A water-hose arm swivels on a hollow, upright stainless post. You design its lower bearing, which also keeps the arm's head on the post. 150 a year.

Measure up from the post's 28 mm shoulder. The spindle above it is 13.9 mm in diameter, with a 1.5 mm radius at its root. A circlip sits with its lower face at 23.3 mm and its ears reach about 10 mm from the axis. The head is 35 mm across and starts at 13.9 mm. From below it has an M24 x 1.5 thread, 11.7 deep, with an M4 locking screw 5 mm above its lower face. A second bush sits in the head, centred at 34 mm.

The hose presses your bearing sideways with about 750 N, and water at 6 bar lifts the head with some 90 N. It turns slowly, all round, in water and grit, ungreased.

Post and head are both metal, so the bearing between them should be a plastic that runs wet without grease. Acetal does and hardly swells. The piece is turned from rod.

The 14 mm bore runs 0.1 mm clear on the spindle and bears over 21 mm of its length: 750 / (14 x 21) = 2.6 MPa, easy for slow turning. A 1.5 mm chamfer at the bottom clears the post's root radius; without it the collar would ride on the radius and not on the shoulder.

The overall length of 23.1 mm leaves 0.2 mm between shoulder and circlip. The shoulder carries the hose's weight, and the circlip holds the collar down against the water's lift.

The lower 13.8 mm is 34 across, to be gripped by hand and to stop against the head. Above it come a 2.5 mm relief and 6.8 mm of M24 x 1.5 thread. The head's locking screw, 5 mm up, lands on that thread.

The model, in FreeCAD:

```python
"""Collar."""

import FreeCAD as App
import Part
from FreeCAD import Vector

EDGE = 0.5  # lead-in on turned pieces
POST_ROOT = 1.5  # radius at the spindle's root, and the chamfer that clears it in the collar
COLLAR_THREAD = 24
COLLAR = [(34, 13.8), (21.6, 2.5), (COLLAR_THREAD, 6.8)]
COLLAR_BORE = 14


def length(steps):
    return sum(step[1] for step in steps)


def make_collar():
    """The head's lower bush, which the circlip holds down."""
    head, groove, thread = [d / 2 for d, _ in COLLAR]
    bore = COLLAR_BORE / 2
    shoulder = length(COLLAR[:1])
    groove_top = length(COLLAR[:2])
    top = length(COLLAR)
    points = [
        (head - EDGE, 0),
        (head, EDGE),
        (head, shoulder),
        (groove, shoulder),
        (groove, groove_top),
        (thread, groove_top),
        (thread, top - EDGE),
        (thread - EDGE, top),
        (bore + EDGE, top),
        (bore, top - EDGE),
        (bore, POST_ROOT),
        (bore + POST_ROOT, 0),
    ]
    section = Part.makePolygon([Vector(r, 0, z) for r, z in points + points[:1]])
    return Part.Face(section).revolve(Vector(0, 0, 0), Vector(0, 0, 1), 360)


result = make_collar()
Part.show(result)
```
